Each motor of a 250 mm quadcopter sits at the end of an arm. The same arm must fit all four corners, so 12,000 are needed a year. The datum is the motor's axis, x pointing outward.

- Motor: base 23 mm across on the upper face, four M2 threads 3.2 mm deep on a 12 mm circle at 45°, M2 x 6 screws from below. Other motors with M2 or M3 screws on circles of 16 to 19 mm should fit too.
- Below the motor's seat, a bearing flange 6.2 mm across and a shaft end reach down 2.4 mm.
- Decks grip both faces from x = -73 inward, with M3 bolts at x = -78 and -88, y = ±6.
- A landing leg 1.5 mm thick stands across the arm at x = -31.3 and needs a hold on both edges.
- Load: 3 N upward at the motor.
- The arm lies in the propeller's wash and should block little of it.
- Dry outdoor use; crashes are common, so a spare must be cheap.

A cheap spare and 3 N of lift point to a flat arm, routed from phenolic laminate. At 3 mm thick, the M2 x 6 screws reach 3 mm into the motor's threads without passing through, and the shaft end stays inside the arm.

The outline is symmetrical about its length, so one arm serves every corner. It is about 26 mm wide at the motor, 17 mm at the neck to let the wash past, and 22 mm at the root. Stress through the outer bolt holes is 3 x 78 / (15.2 x 3²/6) = 10 MPa, even if the decks give no help.

The leg's notches are 1.6 mm wide and leave 13.6 mm between them. A nearby 3 mm spare hole leaves 11 mm there, at under 6 MPa.

The screw slots are 2.2 mm wide at the 12 mm circle, where M2 heads need a seat, and 3 mm wide from 16 to 19 mm for larger motors, a close fit on M3 screws. An M2 head is 3.8 mm across and laps the 3 mm slot by only 0.4 mm a side, so M2 screws on these larger circles need 5 mm washers under their heads. The 6.5 mm centre hole clears the bearing flange.

The model, in CadQuery:

```python
"""Arm."""

import cadquery as cq

ARM_T = 3
M3_HOLE = 3.2
QUADRANTS = [(1, 1), (-1, -1), (1, -1), (-1, 1)]
ARM_NECK, ARM_SHOULDER = (-12, 8.2), (-83, 11)
ARM_OUTLINE = [(16, 6.5), (8.7, 12.3), (-8, 13.2), ARM_NECK, ARM_SHOULDER, (-92, 8.5), (-98, 3.5)]
ARM_RADII = [2, 2, 1.5, 7, 20, 10, 4]
ROOT_X, ROOT_PITCH = -83, (10, 12)
PAD_BORE, PAD_HOLE = 6.5, 3
MOTOR_PCD, PAD_SLOT_PCD, PAD_CROSS_PCD = 12, 19, 15
M2_HOLE, PAD_WIDE_PCD = 2.2, 16  # the slots narrow to an M2 hole under the screw heads
SPARE_HOLES = (-23.3, -30.3)
LEG_X = -31.3
NOTCH_W, NOTCH_Y = 1.6, 6.8  # in both edges, under the leg
LEG_W = 28


def both_sides(half):
    """A whole outline from its half at +y."""
    return half + [(x, -y) for x, y in reversed(half) if y]


def corners(x, y):
    return cq.selectors.BoxSelector((x - 0.01, -y - 0.01, 0), (x + 0.01, y + 0.01, ARM_T))


def four(x, y):
    return [(i * x, j * y) for i, j in QUADRANTS]


ROOT_HOLES = [(ROOT_X + x, y) for x, y in four(ROOT_PITCH[0] / 2, ROOT_PITCH[1] / 2)]

arm = cq.Workplane("XY").polyline(both_sides(ARM_OUTLINE)).close().extrude(ARM_T)
for (x, y), radius in zip(ARM_OUTLINE, ARM_RADII):
    arm = arm.edges("|Z").edges(corners(x, y)).fillet(radius)

arm = (
    arm.faces(">Z")
    .workplane(origin=(0, 0, 0))
    .polarArray((MOTOR_PCD + PAD_SLOT_PCD) / 4, 45, 360, 4)
    .slot2D((PAD_SLOT_PCD - MOTOR_PCD) / 2 + M2_HOLE, M2_HOLE)
    .cutThruAll()
    .polarArray((PAD_WIDE_PCD + PAD_SLOT_PCD) / 4, 45, 360, 4)
    .slot2D((PAD_SLOT_PCD - PAD_WIDE_PCD) / 2 + PAD_HOLE, PAD_HOLE)
    .cutThruAll()
    .pushPoints([(LEG_X, s * LEG_W / 2) for s in (1, -1)])
    .slot2D(LEG_W - 2 * NOTCH_Y, NOTCH_W, 90)
    .cutThruAll()
    .pushPoints([(0, 0)])
    .hole(PAD_BORE)
    .pushPoints([(s * PAD_SLOT_PCD / 2, 0) for s in (1, -1)])
    .hole(PAD_HOLE)
    .pushPoints([(0, s * PAD_CROSS_PCD / 2) for s in (1, -1)])
    .hole(PAD_HOLE)
    .pushPoints([(x, 0) for x in SPARE_HOLES])
    .hole(PAD_HOLE)
    .pushPoints(ROOT_HOLES)
    .hole(M3_HOLE)
)

result = arm
```
